- Sets the preload of two taper roller bearings on a hollow hub, then stays put through endless reversing.
- Datum: the rear bearing's inner ring face, z away from it.
- Hub tail: M60 x 1 thread, ending at z 8.
- Preload is up to 6 kN, set by turning to within a few degrees while the table is turned. It must be possible to slacken it and set it again in service.
- Room: inside 83 mm diameter, up to z 8.5; the tool reaches it only from behind.
- Runs in grease, up to 80 °C.
- 400 a year.

Preload is set by angle: on a 1 mm pitch, 45 degrees is 0.125 mm. A tab washer would allow only fixed steps and glue would spoil resetting, so the nut locks on its own thread at any angle.

It is turned from C45 hollow bar, 78 across and 8 thick. Two opposite slits, 0.6 wide, each free a leaf 2.5 thick that carries part of the thread. One countersunk M3 screw in each leaf draws it toward the body and clamps the thread. Slacken the screws and the nut turns again. Their heads sink 0.2 under the face, because there is only 0.5 mm of room behind.

Two slots, 8 wide and 4 deep, take a socket spanner from the rear. They stand square to the leaves, so the spanner doesn't load them. Blackening is enough in grease.

CAD program (build123d, mm):

```python
"""Hub nut. Sets the preload of the table's bearings. Two screws then draw its leaves toward its body, which clamps the thread; slackened, it can be set anew."""

import math
from build123d import *

EDGE = 0.4  # edge break
CLEARANCE = {3: 3.4, 4: 4.5, 5: 5.5, 8: 9.0}
REAR_BORE = 60
NUT_D, NUT_THICK = 78, 8
NUT_LEAF, NUT_SLIT, NUT_SLIT_FROM = 2.5, 0.6, 24  # two opposite slits each free a leaf of the thread
NUT_CIRCLE, NUT_SCREW, NUT_SCREW_HEAD, NUT_SCREW_SUNK = 69, (3, 6), 6.72, 0.2  # ISO 10642, one in each leaf
NUT_SLOTS, NUT_SLOT, NUT_SLOT_R, NUT_SLOT_DEPTH = 2, (8, 4), 2, 4  # for a socket spanner


def corners(outline):
    """An outline of (diameter, z) or (diameter, z, chamfer) as plain (diameter, z) points."""
    points = []
    for k, (d, z, *cut) in enumerate(outline):
        for other in (outline[k - 1], outline[(k + 1) % len(outline)]) if cut else ():
            share = cut[0] / math.hypot((other[0] - d) / 2, other[1] - z)
            points.append((d + (other[0] - d) * share, z + (other[1] - z) * share))
        if not cut:
            points.append((d, z))
    return points


def half_section(outline, plane=Plane.XZ):
    """The sketch that is revolved into a turned shape."""
    with BuildSketch(plane) as sketch:
        with BuildLine():
            Polyline(*[(d / 2, z) for d, z in corners(outline)], close=True)
        make_face()
    return sketch.sketch


def circle_points(diameter, count, start=0):
    turns = [math.radians(start + 360 * k / count) for k in range(count)]
    return [(diameter / 2 * math.cos(a), diameter / 2 * math.sin(a)) for a in turns]


NUT_SCREW_POINTS = circle_points(NUT_CIRCLE, 2)
NUT_OUTSIDE = [(NUT_D, 0, EDGE), (NUT_D, NUT_THICK, EDGE)]
NUT_INSIDE = [(REAR_BORE, NUT_THICK), (REAR_BORE, 0)]

with BuildPart() as nut:
    revolve(half_section(NUT_OUTSIDE + NUT_INSIDE), Axis.Z)
    with BuildSketch(Plane.XY.offset(NUT_THICK)):
        with PolarLocations(NUT_D / 2, NUT_SLOTS, start_angle=90):
            RectangleRounded(2 * NUT_SLOT[1], NUT_SLOT[0], NUT_SLOT_R)
    extrude(amount=-NUT_SLOT_DEPTH, mode=Mode.SUBTRACT)
    with BuildSketch(Plane.XY.offset(NUT_THICK - NUT_LEAF)):
        with PolarLocations(NUT_SLIT_FROM, 2):
            Rectangle(NUT_D, NUT_D, align=(Align.MIN, Align.CENTER))
    extrude(amount=-NUT_SLIT, mode=Mode.SUBTRACT)
    with Locations((0, 0, NUT_THICK)), Locations(*NUT_SCREW_POINTS):
        Hole(NUT_SCREW[0] / 2, NUT_THICK)
        CounterSinkHole(CLEARANCE[NUT_SCREW[0]] / 2, NUT_SCREW_HEAD / 2 + NUT_SCREW_SUNK, NUT_LEAF, counter_sink_angle=90)

result = nut.part
```
